The hand's push, up to 150 N, travels down this part from the cap of a small stapler to its blade. Heights are from the underside of the arm, with the plunger at rest; the stroke is 7.3 mm downward. The part slides in a plastic bore that is tightest, 5.65 mm, at its top edge 26 mm up, and widens below. The cap's dome has an inner radius of 21.6 mm and its apex at 42.6 mm. A washer under it, 1 mm thick with a 5.9 mm hole, has its lower face at 37.5 mm and must be held down against a 13 N spring. The blade is 0.4 mm thick with a neck 5 mm wide, ends at 23 mm, and must not be bent if the part leans. A 2 mm slotted spring pin crosses blade and part at 20.3 mm. At full stroke the foot should be 7.0 mm up. Make 200,000 a year.

A headed pin does this job, so it is cold-headed from C10C wire. Slit and cross hole are then cut in one holding, and the part is blackened last.

The shank is 5.5 mm, with 0.15 mm of play at the top of the bore. Its foot is at 14.3 mm, the 7.0 mm end position plus the stroke. That leaves 11.7 mm in the bore at rest.

The 8.5 mm head overlaps the washer's hole by 1.3 mm all round. Its top has the dome's 21.6 mm radius, so the thin cap is backed where the finger presses. The top runs plain to its axis, since even a pit 0.4 mm across and 0.2 mm deep there would serve nothing and need a needle-fine pip on the heading punch.

The slit is 0.7 mm wide for a 0.4 mm blade, which lets the stem lean without bending it. Its root at 23 mm pushes the blade's end directly, so the pin isn't the driver. The full shank carries 150 / 23.8 = 6 MPa, and the section at slit and hole about 14 MPa.

The part in CadQuery (millimetres):

```python
"""Stem."""

import cadquery as cq
from math import sqrt

STOP_Z = 20.3
CRADLE_Z = 6.8
PLATE_FLOAT = 0.2  # added to CRADLE_Z, it gives the foot's height at full stroke
STEM_D = 5.5
CAP_Z = 37.5
CAP_TOP = 43
CAP_CROWN = 22
STOP_D = 2
CAP_T = 0.4
WASHER_T = 1
HEAD_D = 8.5
STEM_CORNER = 0.2
SLIT_W, SLIT_TOP, STROKE = 0.7, 23, 7.3
STEM_Z = CRADLE_Z + PLATE_FLOAT + STROKE


def stem_section():
    top, crown = CAP_TOP - CAP_T, CAP_CROWN - CAP_T
    r, head_r, c = STEM_D / 2, HEAD_D / 2, STEM_CORNER
    head_z = CAP_Z + WASHER_T
    center_z = top - crown

    # Centre of the corner arc at the rim; the crown runs plain to the axis
    rim_x, rim_h = head_r - c, sqrt((crown - c) ** 2 - (head_r - c) ** 2)
    k = crown / (crown - c)

    return (
        cq.Workplane("XZ")
        .moveTo(0, STEM_Z)
        .lineTo(r - c, STEM_Z)
        .tangentArcPoint((r, STEM_Z + c), relative=False)
        .lineTo(r, head_z - c)
        .tangentArcPoint((r + c, head_z), relative=False)
        .lineTo(head_r - c, head_z)
        .tangentArcPoint((head_r, head_z + c), relative=False)
        .lineTo(head_r, center_z + rim_h)
        .tangentArcPoint((rim_x * k, center_z + rim_h * k), relative=False)
        .threePointArc((head_r / 2, center_z + sqrt(crown**2 - (head_r / 2) ** 2)), (0, top))
        .close()
    )


stem = stem_section().revolve(360, (0, 0), (0, 1))

slit = cq.Workplane("XY", origin=(0, 0, STEM_Z)).rect(2 * STEM_D, SLIT_W).extrude(SLIT_TOP - STEM_Z)
stop_hole = cq.Workplane("XZ", origin=(0, 0, STOP_Z)).circle(STOP_D / 2).extrude(HEAD_D / 2, both=True)

result = stem.cut(slit).cut(stop_hole)
```
